Behind the camera of a stabilised mount, a horizontal member joins the two side arms that carry the camera. It hangs in a clamp on the roll motor and can be shifted sideways to balance the load. Yearly need: 5,000.

All positions run from the left end seat.

- Corner sockets at both ends: bore 25.05 mm, 22 mm deep, seats at 0 and 252. An M3 screw tip enters each at 12 and 240, on one side, 90° from the clamp's key.
- Clamp: bore 25.05 mm, 32 mm long, centred at 138 when balanced. Tightened by hand, it grips the tube with 16 N m. The tube must shift so that the clamp stands anywhere from 122 to 146.
- A round key of 10 mm stands in the clamp and reaches through the tube's wall. Two 2.6 mm leads come through it and run to both ends.
- The side arms load the corners with 28 N each, 14 mm beyond the end seats.
- With the clamp slack, camera and side arms twist the tube with 7.8 N m, and the key must hold it.
- A hard landing, with the clamp tight, multiplies these loads by five.

One slot does three jobs here. It is 10.2 mm wide, with end centres at 122 and 146, so the 10 mm key slides 24 mm, stops at both ends and cannot turn, while the leads pass through its bore.

The tube is aluminium 6061-T6, 25 mm outside with a 1.5 mm wall, which leaves 22 mm for the leads. It weighs 74 g, twice as much as one of phenolic laminate. Its load in bending is small: 28 N on each side arm, at most 144 mm from the clamp's edge, gives 4.0 N m and about 6.6 MPa on the plain section, or 33 MPa in a hard landing.

The slot's edge is the weak place. With the clamp open, 7.8 N m at about 10.5 mm radius presses the key on it with some 740 N, which a test must confirm. Clamped, friction carries the twist in flight, but a hard landing's 39 N m overcomes the clamp's 16, and the other 23 press the key on the edge with 2.2 kN. Even spread over the key's full 10 mm, that is 146 MPa on the 1.5 mm wall, about all that phenolic laminate bears, and a round key touches a straight edge on far less, so a hard landing would crush the edge of a laminate tube. The aluminium yields in bearing at about 390 MPa, so the key sinks in until it bears on 3.8 mm of the edge, which leaves a dent of about 0.4 mm; the landing needs a test too.

It is sawn to 252 mm, drilled 3.1 mm for the two screw tips, and slotted, then deburred, so that no edge cuts the leads, and anodised black.

CAD program (FreeCAD, mm):

```python
"""Cross tube, of aluminium 6061-T6: in a hard landing the key presses on the slot's edge with 2.2 kN."""

import FreeCAD as App
import Part
from FreeCAD import Vector

KEEPER_HOLE = 3.1
DRIVE_SOCKET_Z = 44
TILT_AXIS = 13
YOKE_D = 25
ELBOW_SEAT = 14
ELBOW_SCREW_X = 26
YOKE_SET = -12
YOKE_RANGE = (-8, 16)
CAGE_X = (-107, 83)
YOKE_X = CAGE_X[1] + TILT_AXIS + DRIVE_SOCKET_Z
KEY_D = 10
DOWN = Vector(0, 0, -1)


def keeper_hole(x, d, angle):
    """angle: from the top of the tube toward -y."""
    hole = Part.makeCylinder(KEEPER_HOLE / 2, 3 + 0.5, Vector(x, 0, d / 2 + 0.5), DOWN)
    return hole.rotated(Vector(0, 0, 0), Vector(1, 0, 0), angle)


def slot(start, end, width, depth, at):
    """Milled along the x of `at`, down from its origin; start and end are the centres of its round ends."""
    r = width / 2
    top = 1  # clearance above the tube
    outline = Part.Wire([
        Part.LineSegment(Vector(start, -r, top), Vector(end, -r, top)).toShape(),
        Part.Arc(Vector(end, -r, top), Vector(end + r, 0, top), Vector(end, r, top)).toShape(),
        Part.LineSegment(Vector(end, r, top), Vector(start, r, top)).toShape(),
        Part.Arc(Vector(start, r, top), Vector(start - r, 0, top), Vector(start, -r, top)).toShape(),
    ])
    return Part.Face(outline).extrude(DOWN * (depth + top)).translated(at)


CROSS_TUBE_L = 2 * (YOKE_X - ELBOW_SEAT)


def balance_slot(x, travel):
    """The bush of a slide clamp, now at x, stands in it: a key against turning, a stop at both ends, and the cables' way."""
    return x - travel[1], x - travel[0], KEY_D + 0.2, 3.4


IN_ELBOW = ELBOW_SCREW_X - ELBOW_SEAT
CROSS_TUBE_HOLES = [keeper_hole(x, YOKE_D, 90) for x in (IN_ELBOW, CROSS_TUBE_L - IN_ELBOW)]
CROSS_TUBE_SLOT = balance_slot(CROSS_TUBE_L / 2 - YOKE_SET, YOKE_RANGE)
d = YOKE_D
wall = 1.5
length = CROSS_TUBE_L

part = Part.makeCylinder(d / 2, length).cut(Part.makeCylinder(d / 2 - wall, length))
part = part.rotated(Vector(0, 0, 0), Vector(0, 1, 0), 90)
for hole in CROSS_TUBE_HOLES:
    part = part.cut(hole)
part = part.cut(slot(*CROSS_TUBE_SLOT, Vector(0, 0, d / 2)))

result = part
Part.show(result)
```
